The heated bed of a 3D printer rides fore and aft on a carriage. Design that carriage. Its middle is the datum; "along" is the direction of travel.

- Below: four bearing blocks, centred 60 mm ahead and 40 mm behind, 70 mm to each side. Each has M4 threads on 18 mm along by 24 mm across.
- Below: a belt anchor with two M3 threads, 8 mm ahead and behind, 20 mm to one side.
- Above: the bed on four sprung M3 screws on a 209 mm square. Hot, its corners move outward by 0.3 mm, and it must stay centred.
- On the middle line: a 7.6 mm lead tied down 90 mm behind, and a plug 14 mm wide tied down 65 mm behind.
- Load: 3.5 N a corner; no corner may sink more than 0.1 mm.
- It reverses constantly, so mass counts.
- 20,000 a year.

Everything bolts to one plane, so a flat plate does the job: steel DC01, stamped in one go with all its holes and then zinc plated.

The sag of the corners sets the thickness. The rear ones stand 60 mm out from the nearest block screw, on a neck about 37 mm wide. At 2 mm thick, 3.5 N bends them 0.05 mm; at 1.5 mm it would be 0.12 mm, over the limit.

Mass comes off where no load passes. The sides are waisted between the four ears, and two windows of 38 x 84 mm save 0.1 kg. The strip left between them carries the belt anchor.

The bed's screws stand in slots 4.4 x 3.4 mm that point to the middle. Each corner can slide outward by 0.7 mm, more than the 0.3 mm it needs, while the four slots together keep the bed centred. Pairs of 3.4 mm holes take the ties for lead and plug.

The model, in CadQuery:

```python
"""Y carriage."""

import math
import cadquery as cq

THICK = 2
M3_CLEAR = 3.4
M4_CLEAR = 4.5
TIE_T = 0.9
Y_ROD_Y = 70
BED_W = 220
BED_PITCH = 209
BLOCK_X = (-40, 60)
BLOCK_HOLES = (18, 24)
BED_SLOT = 4.4  # the corner screws stand in slots that point to the carriage's middle: the bed stays centred and grows freely as it heats
ANCHOR_HOLES = [(-8, 20), (8, 20)]
BED_SOCKET_W = 14
BED_LEAD_D, LEAD_TIE_X, SOCKET_TIE_X = 7.6, -90, -65
SIDES = (-1, 1)


def grid(a, b, about=(0, 0)):
    return [(about[0] + i * a / 2, about[1] + j * b / 2) for i in SIDES for j in SIDES]


def both_sides(half):
    """An outline or a pattern, and its mirror image in the first coordinate."""
    return [*half, *((-x, y) for x, y in reversed(half))]


def both_ends(half):
    """The same, mirrored in the second coordinate."""
    return [*half, *((x, -y) for x, y in reversed(half))]


BLOCK_SPOTS, BED_SCREWS = [(x, s * Y_ROD_Y) for x in BLOCK_X for s in SIDES], grid(BED_PITCH, BED_PITCH)

edge, waist = BED_W / 2 + 1, 96
quarter = [(waist, 68), (edge, 83), (edge, edge), (87, edge), (72, waist)]
bed_corners = "((>X or <X) and (>Y or <Y))"
carriage = (
    cq.Workplane("XY")
    .polyline(both_sides(both_ends(quarter[::-1])))
    .close()
    .extrude(THICK)
    .edges(f"|Z and (not {bed_corners})")
    .fillet(3)
    .edges(f"|Z and {bed_corners}")
    .fillet(5)
)

windows = (
    cq.Workplane("XY")
    .pushPoints([(-37, 0), (37, 0)])
    .rect(38, 84)
    .extrude(THICK)
    .edges("|Z")
    .fillet(8)
)
carriage = carriage.cut(windows)

block_holes = [hole for spot in BLOCK_SPOTS for hole in grid(*BLOCK_HOLES, spot)]
carriage = carriage.pushPoints(block_holes).circle(M4_CLEAR / 2).cutThruAll()

ties = both_ends([(LEAD_TIE_X, (BED_LEAD_D + TIE_T) / 2), (SOCKET_TIE_X, (BED_SOCKET_W + TIE_T) / 2)])
carriage = carriage.pushPoints(ANCHOR_HOLES + ties).circle(M3_CLEAR / 2).cutThruAll()

for x, y in BED_SCREWS:
    angle = math.degrees(math.atan2(y, x))
    carriage = carriage.pushPoints([(x, y)]).slot2D(BED_SLOT, M3_CLEAR, angle).cutThruAll()

result = carriage
```
